A sensor gantry stands on two posts, and its head needs a rear face that ties the posts together and hides the cables between them. Zero is the floor and the truck's centre line.

The posts are 35 mm square steel tubes, centred 131 mm to each side, ending at z = 1,917. A plate that carries a lidar rests on top at z = 1,998, 140 mm wide. From below, a removable sheet closes the cable space. It slopes on each side from x = 111.5, z = 1,898 to x = 88, z = 1,932 and then runs level, and its two screw lugs, 20 mm long, fix to this face a little above mid-slope.

Somebody may push the head backwards with 300 N. Rod aerials stand 174 mm from the centre. One piece a truck, 200 a year, indoors.

Tying two posts in their own plane is work for a flat sheet on edge, so this is one piece of 3 mm S235, laser cut and welded to the posts' rear faces. No bends are needed, and any outline costs the same.

Each foot overlaps its post over the full 35 mm width and 24 mm of height, from z = 1,893 to the post's end. That gives the weld three sides and keeps the frame's corners stiff. The top is flat for 186 mm at z = 1,998 and supports the whole width of the lidar's plate.

The lower edge follows the removable sheet but lies slightly lower, so it covers that sheet's edge. The face itself has no opening, which hides the leads. Its flanks step outward to 164 mm near the feet, with small radii at the corners.

CAD program (CadQuery, mm):

```python
"""Rear arch."""

import cadquery as cq

POST_X = 131
POST_W = 35
ARCH_T, ARCH_Z0, ARCH_SOFFIT, ARCH_TOP = 3, 1893, (88, 1930), 1998
AERIAL_X = 174


def both(*half):
    """A whole outline from its right half."""
    return [*half, *((-x, z) for x, z in reversed(half))]


outer = POST_X + POST_W / 2
arch = (
    cq.Workplane("XZ")
    .polyline(
        both(
            ARCH_SOFFIT,
            (POST_X - POST_W / 2, ARCH_Z0),
            (outer, ARCH_Z0),
            (outer, 1902),
            (AERIAL_X - 10, 1906),
            (AERIAL_X - 10, 1921),
            (139, 1942),
            (139, 1965),
            (117, 1976),
            (93, ARCH_TOP),
        )
    )
    .close()
    .extrude(ARCH_T)
)

# the aerial ears, then the shoulders above them
arch = arch.edges("|Y").filter(lambda e: 1901 < e.Center().z < 1922).fillet(2)
arch = arch.edges("|Y").filter(lambda e: 1941 < e.Center().z < 1977).fillet(6)

result = arch
```
